Housing of a 1,000 W laboratory water bath that is carried to a sink. Datum: its centre at bench level, y back; mm.

- It nests in a stand, 35 high, with a hollow of radius 170 round the rear as far as x = 60, straight at the left.
- Steel pan, 236 across, at up to 90 °C: its rim rests at z = 233, with a turned-down edge of inner radius 129.6. Pan and water weigh 50 N.
- Floor plate, z = 4 to 5.5, on six 3.5 mm screws at (±152, -152), (±152, 0), (±76, 132).
- Front panel: board on four M3 screws at (±47, ±24) from the panel's centre; display 48.6 x 15.6 behind a window of 46 x 13, both at (0, 13); keys 21 x 9 at (-38, -9), 18 x 29 at (0, -14), 17 x 17 at (38, -9). A film covers it, with a clear pane, 53 x 20 x 0.25, bonded to its back over the window.
- Mains inlet at the rear, cutout 47.4 x 27.4, centred at z = 60.
- Spills must run clear of the inlet.
- 1,000 a year.

Heat and mains in one housing call for a flame-retardant plastic that stays stiff at 90 °C: PBT with 30% glass.

A drum of 259 mm surrounds the pan with 7 to 8 mm of air, and only a narrow ledge at the top touches the rim. Below, a plinth 339 mm wide fills the stand's hollow with 0.5 mm of play and holds the floor plate, with relay and supply about 65 mm below the heater. The panel leans back 22 degrees to face someone standing. The inlet has its own pod at the rear, with a 7 mm rib on top that turns water aside.

The shell is one moulding with 3 mm walls, parted at the plinth's lower edge, and at the ledge's over each grip, and drafted so that core and cavity draw vertically. Slides form the panel's holes and the inlet's cutout. The panel's holes are lengthened to suit, because their slide draws level while the panel leans. Six bosses take the floor's screws.

The plinth stands only 4 mm off the bench, and the drum is smooth up to the hot rim, so neither offers a hold for carrying. Each side wall of the plinth therefore steps in by 25 mm from y = -50 to 50 (17 mm at the rear end, where the plinth curves in), leaving the plinth's top as a ledge to lift by, its underside 32 mm above the bench. The weight lies close to y = 0, and grips ahead of it would let a full bath tip back and spill. The stand covers the left grip until the bath is slid out forward.

The stepped walls keep fingers from the mains. They are 3 mm thick at the top and 2.5 at the foot, so that the core draws from both their faces. Flash must be scraped off the ledge's lower edge, where fingers bear.

The floor plate's designer is asked to notch it at each side beyond x = ±141, from y = -53.5 to 53.5, and to move its two screws at y = 0 in to x = ±134, where their bosses stand.

The part in CadQuery (millimetres):

```python
"""Bath shell."""

from math import cos, radians, sin, tan
import cadquery as cq

FOOT_H = 4
DECK = 35
PLINTH_R = 169.5
GRIP_DEPTH, GRIP_HALF = 25, 50
PANEL_WALL = 3
FILM = 0.25
INLET_CUTOUT = (47.4, 27.4)
BATH_R, BATH_TOP, BATH_WALL, BATH_DRAFT = 129.5, 233, 3, 0.55
PAN_R = 117
CONSOLE_HALF, CONSOLE_FOOT, CONSOLE_LEAN = 63, -165, 22
FLOOR_T = 1.5
FLOOR_TOP = FOOT_H + FLOOR_T
FLOOR_SCREWS = [(-152, -152), (152, -152), (-134, 0), (134, 0), (-76, 132), (76, 132)]
POD_Y, POD_HALF, POD_TOP, BATH_INLET_Z = 138, 34, 84, 60
BATH_HOLES = [(x, y) for x in (-47, 47) for y in (-24, 24)]
BATH_WINDOW = (0, 13, 46, 13)
PANE_MARGIN = 3.5
BATH_KEYS = [(-38, -9, 21, 9), (0, -14, 18, 29), (38, -9, 17, 17)]  # timer, up and down, start: x, y, width, height
CONSOLE = cq.Plane(cq.Location((0, CONSOLE_FOOT, DECK), (90 - CONSOLE_LEAN, 0, 0)) * cq.Location((0, 35, 0)))


def panel_holes(window, screws, keys):
    """Display window, key holes and screw holes of a control panel. A slide draws them along -y, so they are lengthened by the panel's lean."""
    slip = PANEL_WALL * tan(radians(CONSOLE_LEAN))
    holes = cq.Workplane(CONSOLE)
    for x, y, width, height, radius in [(*window[:2], window[2] + 3.6, window[3] + 3.6, 0.6), *[(x, y, w + 0.8, h + 0.8, min(w, h) / 2) for x, y, w, h in keys],
                                        *[(x, y, 3.6, 3.6, 1.5) for x, y in screws]]:
        outlines = [
            cq.Sketch().rect(width - draft, height + slip - draft).vertices().fillet(radius).moved(cq.Location((x, y + shift, -depth)))
            for depth, shift, draft in ((0, -slip / 2, 0), (PANEL_WALL, slip / 2, 0.15))
        ]
        holes.add(cq.Workplane(CONSOLE).placeSketch(*outlines).loft())
    return holes


def grips(inset):
    """Pockets under the plinth's top to lift the bath by, open below. With an inset they take in their walls, which thicken upward so that the core draws."""
    wall, draft = (inset - 0.5, -0.25) if inset else (0, 0.25)
    depth, half = GRIP_DEPTH + wall, GRIP_HALF + wall
    pocket = (
        cq.Workplane("XY", origin=(PLINTH_R, 0, FOOT_H))
        .rect(2 * depth, 2 * half)
        .workplane(offset=DECK - BATH_WALL - FOOT_H)
        .rect(2 * (depth - draft), 2 * (half - draft))
        .loft(ruled=True)
    )
    return pocket.union(pocket.mirror("YZ"))


def bath_body(inset):
    """Plinth, drum, console and inlet pod. With an inset it is their hollow."""
    r, deck, top = BATH_R - inset, DECK - inset, BATH_TOP - inset

    console = (
        cq.Workplane("XY", origin=(0, -135, deck))
        .rect(2 * (CONSOLE_HALF - inset), 70)
        .extrude(145, taper=1)
        .cut(cq.Workplane(CONSOLE).workplane(offset=-inset).rect(400, 400).extrude(200))
    )

    p, corner = PLINTH_R - inset, 5 - inset
    plinth = (
        cq.Workplane("XY", origin=(0, 0, FOOT_H))
        .moveTo(-p, 0)
        .lineTo(-p, corner - p)
        .tangentArcPoint((corner - p, -p), relative=False)
        .lineTo(p - corner, -p)
        .tangentArcPoint((p, corner - p), relative=False)
        .lineTo(p, 0)
        .threePointArc((0, p), (-p, 0))
        .close()
        .extrude(deck - FOOT_H, taper=1)
        .faces(">Z")
        .edges()
        .fillet(1 if inset else 3)
        .cut(grips(inset))
    )

    draft = radians(BATH_DRAFT)
    t = (2 + inset) / tan(radians(90 + BATH_DRAFT) / 2)  # from the foot of the drum to the ends of its fillet
    drum = (
        cq.Workplane("XZ")
        .moveTo(0, deck - 1)
        .lineTo(r + 6, deck - 1)
        .lineTo(r + 6, deck)
        .lineTo(r + t, deck)
        .tangentArcPoint((r - t * sin(draft), deck + t * cos(draft)), relative=False)
        .lineTo(r - (top - deck) * tan(draft), top)
        .lineTo(0, top)
        .close()
        .revolve(360, (0, 0, 0), (0, 1, 0))
    )

    pod = (
        cq.Workplane("XY", origin=(0, POD_Y - 15 - inset, deck))
        .rect(2 * (POD_HALF - inset), 30)
        .extrude(POD_TOP - DECK, taper=BATH_DRAFT)
    )
    return console.union(plinth).union(drum).union(pod)


def along_y(outline, depth):
    """A closed outline extruded along y, whatever its plane."""
    return cq.Solid.extrudeLinear(outline.val(), [], cq.Vector(0, depth, 0))


BATH_INLET = cq.Plane(cq.Location((0, POD_Y, DECK), (BATH_DRAFT - 90, 0, 0)) * cq.Location((0, DECK - BATH_INLET_Z, 0)))


def pane_plan(play=0):
    width, height = [size + 2 * (PANE_MARGIN + play) for size in BATH_WINDOW[2:]]
    return cq.Workplane(CONSOLE).center(*BATH_WINDOW[:2]).rect(width - 2, height - 2).offset2D(1)


def pane_seat():
    return along_y(pane_plan(0.3), FILM / cos(radians(CONSOLE_LEAN)))


shell = bath_body(0).cut(bath_body(BATH_WALL))
shell = shell.cut(cq.Solid.makeCone(PAN_R + 5.1, PAN_R + 5, 4, cq.Vector(0, 0, BATH_TOP - 4)))

# rib that leads spills past the inlet
rib = cq.Workplane("XY", origin=(0, POD_Y - 1.8, POD_TOP)).rect(2 * POD_HALF - 2, 2).extrude(7, taper=1)
shell = shell.union(rib)

post = (
    cq.Workplane("XZ")
    .polyline([(1.4, FLOOR_TOP), (3.6, FLOOR_TOP), (3.9, DECK - 2), (0, DECK - 2), (0, DECK - 4), (1.15, DECK - 4)])
    .close()
    .revolve(360, (0, 0, 0), (0, 1, 0))
    .val()
)
shell = shell.union(cq.Workplane("XY").pushPoints(FLOOR_SCREWS).eachpoint(lambda loc: post.moved(loc), True))

countersink = cq.Solid.makeCone(1.4, 3.36, 1.96, cq.Vector(0, 0, -1.96))
shell = shell.cut(panel_holes(BATH_WINDOW, BATH_HOLES, BATH_KEYS))
shell = shell.cut(cq.Workplane(CONSOLE).pushPoints(BATH_HOLES).eachpoint(lambda loc: countersink.moved(loc), True))
shell = shell.cut(pane_seat())

inlet = cq.Workplane(BATH_INLET).workplane(offset=-BATH_WALL - 0.5).rect(*INLET_CUTOUT)
shell = shell.cut(along_y(inlet, 2 * BATH_WALL))

result = shell
```
